We need 2,000 a year of the part that closes the top of a refrigerator's foamed shell and forms the rail above its door. From top face, middle and front plane, it fits between side walls 760.5 mm apart, whose front flanges reach to 340 mm and rear flanges to 359 mm from the middle, and meets a back panel 754 mm behind with a 3.4 mm hole 12 mm down. The rail gives the door's magnetic gasket steel from 254 to 275 mm down; plates behind it have M5 threads 244 mm down, 322 mm right for the hinge, 294 and 322 mm left for the lock's keeper, which pulls with 106 N; a 25 mm wire sleeve passes 120 mm right, 79 mm down; and a controller reaches 10 mm behind the rail into a box spanning 255 to 343 mm right, 79 to 169 mm down.

Lid and door rail are one piece of 0.76 mm DC01 steel, so the foam finds no seam along the upper front edge between the side walls' flanges. At its four corners, though, the lid is notched for wall flanges only 0.76 mm thick. A notch just that deep would end inside the lid's own bends, which take up 1.76 mm, so the notches are 3 mm deep. This leaves slots 2.2 mm wide, 40 mm long in front and 21 mm at the rear, through which foam would escape. Aluminium foil tape 25 mm wide therefore covers them from inside, half on the lid and half on the wall's flange, in strips 65 mm long in front and 45 mm at the rear, which reach at least 10 mm past both ends of each slot. The part is laser cut, folded to a pan and powder coated with the welded shell; the tape is stuck on after coating, while the shell is still empty, and the rising foam presses it against the steel.

The front flange is 275 mm deep, which brings steel down to the gasket's lower edge. It is 679.4 mm wide and so lies between the side walls' front flanges with 0.3 mm free at each end; the 22 mm rear flange fits between the rear ones in the same way. Side flanges 22 mm deep are spot welded to the walls.

The keeper's 106 N goes through 5.5 mm clearance holes into the threaded plate, which bears on the rail from behind, so the thin sheet holds no thread. The controller's opening is 84 mm high and runs out to the rail's right edge. Its other three sides lie 3 mm inside the box's edge and hide it.

CAD program (build123d, mm):

```python
"""Top. The origin lies on the floor, 2057 mm below the top face, under the middle of the front plane; x points forward, y to the right, z up."""

import math
from functools import cache
from build123d import *

HALF, DEPTH, HEIGHT = 381, 755, 2057
SKIN = 0.76
PLATE = 1.52
HEAVY = 4.76
WALL = 50
LAP = 22
FRAME = 340
BACK_LOW = 402
REAR = SKIN - DEPTH  # face of the rear flanges
IN_Y = 330
LINTEL = 1772
SLEEVE = 25
PORT, WIRE_WAY = (-270, 1900), (120, 1978)  # y and z of the access port and the header's wire sleeve
CONTROL_Z = 1913
CONTROL_Y = 298
RECESS = (-20, -SKIN, CONTROL_Y - 43, FRAME + 3, CONTROL_Z - 25, CONTROL_Z + 65)  # behind the controller
DOOR_LOW = 430
DOOR_TOP = 1816
DOOR_MID, DOOR_H = (DOOR_LOW + DOOR_TOP) / 2, DOOR_TOP - DOOR_LOW
HINGE_GAP = 15
HINGE_HOLES = [(371, 24), (371, 50), (322, 18), (294, 18)]  # y, and distance from the bracket's outer face toward the door's middle
RIVET_HOLE = 3.4
X = Vector(1, 0, 0)
Z = Vector(0, 0, 1)
SIDES = (-1, 1)
CUT = Mode.SUBTRACT


def facing(way, points):
    """Places whose z points that way."""
    return [Plane(p, x_dir=X if way.Z else Z.cross(way), z_dir=way).location for p in points]


def hinge_holes(x, side, holes):
    """Screw places of the lower and the upper hinge mount on one side."""
    return facing(X, [(x, side * y, DOOR_MID + way * (DOOR_H / 2 + HINGE_GAP - up)) for way in SIDES for y, up in holes])


HINGE_SCREWS = hinge_holes(HEAVY, 1, HINGE_HOLES[:3])
KEEPER_SCREWS = hinge_holes(PLATE, -1, HINGE_HOLES[2:])[2:]
SLEEVES = facing(X, [(-DEPTH - 1, *PORT), (-WALL - 1, *WIRE_WAY)])
BACK_RIVETS = facing(-X, [(-DEPTH, s * (HALF - 12), z) for s in SIDES for z in (520, 1000, 1480, 1960)] + [(-DEPTH, 0, z) for z in (BACK_LOW + 11, HEIGHT - 12)])


def block(x0, x1, y0, y1, z0, z1, mode=Mode.ADD):
    with Locations(((x0 + x1) / 2, (y0 + y1) / 2, (z0 + z1) / 2)):
        Box(abs(x1 - x0), abs(y1 - y0), abs(z1 - z0), mode=mode)


def pierce(places, d, reach=6):
    with Locations(*places):
        Cylinder(d / 2, 2 * reach, mode=CUT)


def prism(plane, points, start, end, mode=Mode.ADD):
    with BuildSketch(plane.offset(start)) as section:
        Polygon(*points, align=None)
    extrude(section.sketch, end - start, dir=plane.z_dir, mode=mode)


def rounded(points, radii):
    here = points[0]
    for before, corner, after, radius in zip(points, points[1:], points[2:], radii):
        back, on = (before - corner).normalized(), (after - corner).normalized()
        reach = radius / math.tan(math.radians(back.get_angle(on) / 2))
        Line(here, corner + back * reach)
        here = corner + on * reach
        TangentArc(corner + back * reach, here, tangent=-back)
    Line(here, points[-1])


def fold(plane, points, t, start, end):
    """Sheet t thick on the left of a bent line, from start to end along the plane's normal. Inner radius: t, 1 at least, 1.25 t in plate."""
    line, r = [Vector(p) for p in points], max(t, 1) if t < 3 else 1.25 * t
    left = [Z.cross(b - a).normalized() for a, b in zip(line, line[1:])]
    mitre = [left[0], *((m + n) / (1 + m.dot(n)) for m, n in zip(left, left[1:])), left[-1]]
    inward = [m.cross(n).Z > 0 for m, n in zip(left, left[1:])]
    other = [p + m * t for p, m in zip(line, mitre)]
    with BuildSketch(plane.offset(start)) as section:
        with BuildLine():
            rounded(line, [r + t * k for k in inward])
            rounded(other, [r + t * (not k) for k in inward])
            Line(line[0], other[0])
            Line(line[-1], other[-1])
        make_face()
    extrude(section.sketch, end - start, dir=plane.z_dir)


def tray(plane, u0, u1, v0, v1, t, left=0, right=0, low=0, high=0):
    """A sheet on the plane with flanges of these depths along its normal; the corners are relieved and lap shut."""
    relief = max(t, 1) + t + 0.5
    across, along = Plane(plane.origin, plane.x_dir, -plane.y_dir), Plane(plane.origin, plane.y_dir, plane.x_dir)
    a0, a1, b0, b1 = u0 + relief * bool(left), u1 - relief * bool(right), v0 + relief * bool(low), v1 - relief * bool(high)
    fold(across, [(u0, left)] * bool(left) + [(u0, 0), (u1, 0)] + [(u1, right)] * bool(right), t, -b1, -b0)
    fold(along, [(v0, low)] * bool(low) + [(v0, 0), (v1, 0)] + [(v1, high)] * bool(high), t, a0, a1)
    e0, e1 = u0 + (t + 0.4) * bool(left), u1 - (t + 0.4) * bool(right)
    for depth, p, q, r, s in ((left, u0, u0 + t, v0, v1), (right, u1 - t, u1, v0, v1), (low, e0, e1, v0, v0 + t), (high, e0, e1, v1 - t, v1)):
        if depth:
            prism(plane, [(p, r), (q, r), (q, s), (p, s)], relief, depth)


def end_pan(z, way, rail, rear):
    """The pan lies between the side walls, and its front flange is the rail above the door."""
    tray(Plane((0, 0, z), X, way * Z), REAR, 0, SKIN - HALF, HALF - SKIN, SKIN, rear, rail, LAP, LAP)
    for s in SIDES:  # notches that clear the bends; foil tape shuts the slots beside the walls' flanges before foaming
        block(-3, 1, s * (FRAME - 0.3), s * HALF, 0, HEIGHT, CUT)
        block(-DEPTH, REAR + 3, s * (HALF - LAP - 0.3), s * HALF, 0, HEIGHT, CUT)
    pierce(HINGE_SCREWS + KEEPER_SCREWS, 5.5)
    pierce(BACK_RIVETS, RIVET_HOLE)


@cache
def make_top():
    with BuildPart() as top:
        end_pan(HEIGHT, -1, HEIGHT - LINTEL - (FRAME - IN_Y), LAP)
        pierce(SLEEVES[1:], SLEEVE + 0.2, 2 * WALL)
        block(-SKIN, 0, RECESS[2] + 3, FRAME, RECESS[4] + 3, RECESS[5] - 3, CUT)
    return top.part


result = make_top()
```
